A school robot's controller board sits in this tray, which pupils push onto the deck by hand; 20,000 are made a year. With the datum on top of the deck's rails at their middle, x to the right and y to the rear, push-in studs 2.9 mm high and 3.69 mm over their corners stand at x ±30, y ±6, ±18 and ±30, and at (±6, −24), while a tower rises from y 32 backward, up to 19 mm either side of the middle. The board is 56 wide, 69 long and 1.6 mm thick, centred at y −3.5, with 2.6 mm holes at (−13, −11.5) and (15, 9.5) and solder tails 1.4 mm long underneath; pupils press plugs down on it, and it must come out without tools.

The board is held by clips, so nobody needs a screwdriver. Each of the four is 1.4 mm thick at its foot, bends over some 7.3 mm and has to give 0.5 mm, a strain of about 1.5 × 1.4 × 0.5 / 7.3² = 2.0%. I mould the tray in polycarbonate, which stands that again and again. Windows in the floor let blades through to form the barbs, so the mould needs no slides.

The board's underside is 7 mm up, well clear of studs and solder tails. It rests on the front and rear walls and on two posts, so it doesn't sag when a plug is pressed in. Pegs of 2.3 mm on the posts locate it.

The floor is 1.5 mm thick, too thin to grip a stud, so bosses raise each hole to 2.9 mm, the stud's full height. At the rear the tray is cut back to y 31.5 over 50 mm of its width, which clears the tower, and an ear remains on each side.

CAD program (FreeCAD, mm):

```python
"""Tray."""

import math
import FreeCAD as App
import Part
from FreeCAD import Vector

PITCH, THICK, EDGE = 6, 6, 4  # EDGE: from the last hole to the block's side
HOLE = 3.6
DRAFT = 0.6
PLAY = 0.1  # clearance at each side of the board


def half(holes):
    """Half the length of a block with so many holes in a row."""
    return (holes - 1) * PITCH / 2 + EDGE


def row(holes):
    return [(i - (holes - 1) / 2) * PITCH for i in range(holes)]


BEAM_X = 5 * PITCH
BEAM_Y = THICK + half(11)
PROP_Y = BEAM_Y - 4 * PITCH
TRAY_X, TRAY_FRONT, TRAY_REAR, TRAY_H, TRAY_WALL, TRAY_CORNER, TRAY_NOTCH_X = 35, -38.5, 31.5, 6, 1.5, 3, 25
TRAY_BOSS_D, TRAY_BOSS_H = 6, 2.9
TRAY_LIP_H, TRAY_LIPS = 8.5, [(-34.5, -31), (-17, 3), (19, 30.5)]
BOARD_W = 56
BOARD_T = 1.6
BOARD_Y = -3.5
BOARD_Z = 7
CLIP_Y, CLIP_L, CLIP_T, CLIP_BARB, CLIP_H = (-24, 12), 8, 1.3, 0.5, 11.5
CLIP_Z = BOARD_Z + BOARD_T + 0.25  # the barbs still close over the thickest laminate
PEG_D = 2.3
PEG_POST_D = 3.4
PEGS = [(-13, -8), (15, 13)]


def block(x0, x1, y0, y1, z, height):
    """A box between two corners, standing at z."""
    return Part.makeBox(abs(x1 - x0), abs(y1 - y0), height, Vector(min(x0, x1), min(y0, y1), z))


def drafted_block(x0, x1, y0, y1, height):
    """A box between two corners, standing at z = 0, its sides leaning in by DRAFT."""
    x0, x1 = min(x0, x1), max(x0, x1)
    lean = height * math.tan(math.radians(DRAFT))
    wedge = Part.makeWedge(x0, 0, -y1, -y1 + lean, x0 + lean,
                           x1, height, -y0, -y0 - lean, x1 - lean)
    return wedge.rotated(Vector(0, 0, 0), Vector(1, 0, 0), 90)


def prism(points, direction):
    """A closed polygon, extruded."""
    return Part.Face(Part.makePolygon(points + points[:1])).extrude(direction)


def tray_outline(inset, z, notch=True):
    """The tray's outline at height z, moved inwards by inset."""
    x = TRAY_X - TRAY_CORNER
    front, rear = TRAY_FRONT + TRAY_CORNER, half(11) - TRAY_CORNER
    arcs = []
    for cx, cy, start in ((-x, rear, 90), (-x, front, 180), (x, front, 270), (x, rear, 0)):
        circle = Part.Circle(Vector(cx, cy, z), Vector(0, 0, 1), TRAY_CORNER - inset)
        arcs.append(Part.ArcOfCircle(circle, math.radians(start), math.radians(start + 90)))
    edges = []
    for arc, following in zip(arcs, arcs[1:]):
        edges += [arc.toShape(), Part.LineSegment(arc.EndPoint, following.StartPoint).toShape()]
    edges.append(arcs[-1].toShape())
    path = [arcs[-1].EndPoint, arcs[0].StartPoint]
    if notch:
        nx, y0, y1 = TRAY_NOTCH_X + inset, TRAY_REAR - inset, half(11) - inset
        path[1:1] = [Vector(nx, y1, z), Vector(nx, y0, z), Vector(-nx, y0, z), Vector(-nx, y1, z)]
    edges += [Part.LineSegment(a, b).toShape() for a, b in zip(path, path[1:])]
    return Part.Wire(edges)


def tray_notch():
    """The notch in the rear side, widening upwards, with conical inner corners."""
    lean = TRAY_LIP_H * math.tan(math.radians(DRAFT))
    x, y0, y1, h = TRAY_NOTCH_X, TRAY_REAR, half(13), TRAY_LIP_H
    tools = [
        prism([Vector(-x, y0, 0), Vector(-x, y1, 0), Vector(-x, y1, h), Vector(-x, y0 - lean, h)],
              Vector(2 * x, 0, 0)),
        prism([Vector(-x, y0, 0), Vector(x, y0, 0), Vector(x + lean, y0, h), Vector(-x - lean, y0, h)],
              Vector(0, y1 - y0, 0)),
    ]
    for cx, start in ((x, 270), (-x, 180)):
        corner = Vector(cx, y0, 0)
        cone = Part.makeCone(0, lean, h, corner, Vector(0, 0, 1), 90)
        tools.append(cone.rotated(corner, Vector(0, 0, 1), start))
    return tools


def tray_windows():
    """Openings in the floor under the clips' barbs."""
    inner = BOARD_W / 2 + PLAY
    return [drafted_block(side * (inner - 1.6), side * (inner + PLAY), y - CLIP_L / 2, y + CLIP_L / 2, CLIP_Z)
            for side in (1, -1) for y in CLIP_Y]


inner = BOARD_W / 2 + PLAY
rails = [(side * BEAM_X, y) for side in (1, -1) for y in row(11)[::2]]
floor = [(a, TRAY_FRONT + EDGE - 0.4) for a in row(9)[::2]] + [(side * PITCH, PROP_Y - BEAM_Y) for side in (1, -1)]

# Drafted shell
lean = TRAY_LIP_H * math.tan(math.radians(DRAFT))
part = Part.makeLoft([tray_outline(0, 0, False), tray_outline(lean, TRAY_LIP_H, False)], True, True)
part = part.cut(tray_notch())
cavity = Part.makeLoft([tray_outline(TRAY_WALL, TRAY_WALL),
                        tray_outline(TRAY_WALL - lean, TRAY_WALL + TRAY_LIP_H)], True, True)
part = part.cut(cavity)

# Room for the board, and gaps between the lips
part = part.cut(block(-inner - 0.4, inner + 0.4, -half(15), half(15), BOARD_Z, TRAY_LIP_H))
for (_, y0), (y1, _) in zip(TRAY_LIPS, TRAY_LIPS[1:]):
    part = part.cut(block(-TRAY_X - 1, TRAY_X + 1, y0, y1, TRAY_H, TRAY_LIP_H))

# Bosses and their holes
bosses = [Part.makeCylinder(TRAY_BOSS_D / 2, TRAY_BOSS_H - TRAY_WALL, Vector(x, y, TRAY_WALL))
          for x, y in rails + floor]
for x, y in rails:
    bosses.append(block(x, math.copysign(TRAY_X - 1, x), y - 1.5, y + 1.5, TRAY_WALL, TRAY_BOSS_H - TRAY_WALL))
part = part.multiFuse(bosses).removeSplitter()
part = part.cut([Part.makeCylinder(HOLE / 2, TRAY_BOSS_H, Vector(x, y, 0)) for x, y in rails + floor])

# Pegs
pegs = []
for a, b in PEGS:
    foot = Vector(a, b + BOARD_Y, 0)
    pegs.append(Part.makeCone(PEG_POST_D / 2 + PLAY, PEG_POST_D / 2, BOARD_Z, foot))
    pegs.append(Part.makeCylinder(PEG_D / 2, CLIP_Z, foot))
part = part.multiFuse(pegs).removeSplitter()

# Clips
clips = []
for y in CLIP_Y:
    profile = [Vector(inner + a, y - CLIP_L / 2, z)
               for a, z in ((-CLIP_BARB - PLAY, TRAY_WALL), (CLIP_T + 0.2, TRAY_WALL), (CLIP_T, CLIP_H), (0.4, CLIP_H),
                            (-CLIP_BARB - PLAY, CLIP_Z + 0.6))]
    clip = prism(profile, Vector(0, CLIP_L, 0))
    clip = clip.common(drafted_block(0, TRAY_X, y - CLIP_L / 2, y + CLIP_L / 2, CLIP_H))
    clips += [clip, clip.mirror(Vector(0, 0, 0), Vector(1, 0, 0))]
part = part.multiFuse(clips).removeSplitter()
part = part.cut(tray_windows())

result = part.removeSplitter()
Part.show(result)
```
